Two of these turn the spindle of an air-driven swivel unit, so 1,000 a year. Each slides in a polished 25 mm cylinder with 6 bar on either end in turn, 295 N.

Measure along the bore from the pinion's axis. The bore ends 60 mm below. A shock absorber's nose stands 60.5 above, and its 5 mm rod strikes the piston's top face 2 mm off centre toward the pinion and 3.5 mm sideways. The pinion has 22 teeth of module 1, 20°, is 16 mm wide, and its axis lies 20 mm from the bore's. The piston travels 17.3 either way from the middle, and up to 1 mm more when the stops are reset.

The bore is open toward the pinion for 15 mm up and down, and no seal may run there in service. A switch outside the far wall must sense the piston's position. At assembly a gauge from above has to hold it at mid stroke, teeth inward. Grease only, no oil in the air.

Piston and rack are one bar of 420 stainless: it hardens for the teeth and resists damp air. It is turned from both ends, then milled, and the teeth are cut and hardened.

At 82 mm long it reaches 59.3 mm at the furthest setting, short of both the bore's foot and the absorber's nose. The O-ring grooves start 2.5 mm from each end, so their inner edges come no nearer the pinion's axis than 35.2 − 18.3 = 16.9 mm, clear of the opening.

The teeth push the rack away with 295 × tan 20° = 107 N. Acetal wear rings beside the seals carry that. The steel is 24.7 across and stays 0.11 mm or more off the wall, even when the piston tilts in its play.

Seventeen tooth gaps cover 53 mm. Opposite them a pocket takes a 6 x 3 magnet for the switch. An M4 hole in the end, 6 mm off centre on the same side, is for the gauge and lies clear of the absorber's rod.

CAD program (FreeCAD, mm):

```python
"""Rack piston. Along Z, with its teeth toward +X."""

import math
import FreeCAD as App
import Part
from FreeCAD import Vector

CORE = {3: 2.5, 4: 3.3, 5: 4.2, 6: 5, 8: 6.8, 10: 8.5, 14: 12.5}
EDGE = 0.5  # chamfer of both ends
BORE_X = 20
MODULE, TEETH, PRESSURE_ANGLE, BACKLASH = 1, 22, 20, 0.05
PITCH_R = MODULE * TEETH / 2
RACK_D, RACK_L, RACK_GAPS, RACK_FLAT_L = 24.7, 82, 17, 56
RACK_LINE = BORE_X - PITCH_R  # from the rack's axis to its pitch line
RACK_SEAL_ROOT = 20.6
RACK_SEAL_AT = 2.5
RACK_SEAL_W = 3.3
WEAR_BORE = 22
WEAR_AT = 7.8
WEAR_GROOVE_W = 4.2
RACK_MAGNET, RACK_MAGNET_SUNK = (6, 3), 3.6
GLUE_GAP = 0.1
SETTING_R, SETTING_TAP = 6, (4, 6, 8)  # opposite the teeth: a gauge from above holds each rack by it, teeth inward and at mid stroke
SIDES = (1, -1)


def tapped(d, depth, drilled, point=140, lead=0.3):
    """A tapped hole down from the origin: metric thread, its depth, the core drill's depth and point, the lead-in."""
    core_r = CORE[d] / 2
    outline = [
        (0, 0),
        (d / 2 + lead, 0),
        (d / 2, -lead),
        (d / 2, -depth),
        (core_r, -depth),
        (core_r, -drilled),
        (0, -drilled - core_r / math.tan(math.radians(point / 2))),
        (0, 0),
    ]
    wire = Part.makePolygon([Vector(r, 0, z) for r, z in outline])
    return Part.Face(wire).revolve(Vector(0, 0, 0), Vector(0, 0, 1), 360)


def rack_grooves():
    """The grooves at one end of a rack: root diameter, distance from the end, width."""
    return [(RACK_SEAL_ROOT, RACK_SEAL_AT, RACK_SEAL_W), (WEAR_BORE, WEAR_AT, WEAR_GROOVE_W)]


flank = math.tan(math.radians(PRESSURE_ANGLE))
gap = math.pi * MODULE / 4 + BACKLASH / 2

rack = Part.makeCylinder(RACK_D / 2, RACK_L, Vector(0, 0, -RACK_L / 2))
rack = rack.makeChamfer(EDGE, [e for e in rack.Edges if isinstance(e.Curve, Part.Circle)])

for root, at, width in rack_grooves():
    for end in SIDES:
        base = Vector(0, 0, end * (RACK_L / 2 - at - width / 2) - width / 2)
        ring = Part.makeCylinder(RACK_D / 2 + 1, width, base).cut(Part.makeCylinder(root / 2, width, base))
        rack = rack.cut(ring)

# the flat and the tooth gaps, as one profile
tip, root = gap + MODULE * flank, gap - 1.25 * MODULE * flank
top, bottom = RACK_LINE + MODULE, RACK_LINE - 1.25 * MODULE
profile = [(RACK_D, -RACK_FLAT_L / 2), (top, -RACK_FLAT_L / 2)]
for i in range(RACK_GAPS):
    z = (i - (RACK_GAPS - 1) / 2) * math.pi * MODULE
    profile += [(top, z - tip), (bottom, z - root), (bottom, z + root), (top, z + tip)]
profile += [(top, RACK_FLAT_L / 2), (RACK_D, RACK_FLAT_L / 2)]
profile.append(profile[0])
wire = Part.makePolygon([Vector(x, -RACK_D, z) for x, z in profile])
rack = rack.cut(Part.Face(wire).extrude(Vector(0, 2 * RACK_D, 0)))

# the magnet's pocket, begun 1 mm outside the rack
rack = rack.cut(Part.makeCylinder((RACK_MAGNET[0] + GLUE_GAP) / 2, RACK_MAGNET_SUNK + 1,
                                  Vector(-RACK_D / 2 - 1, 0, 0), Vector(1, 0, 0)))
rack = rack.cut(tapped(*SETTING_TAP).translated(Vector(-SETTING_R, 0, RACK_L / 2)))

result = rack
Part.show(result)
```
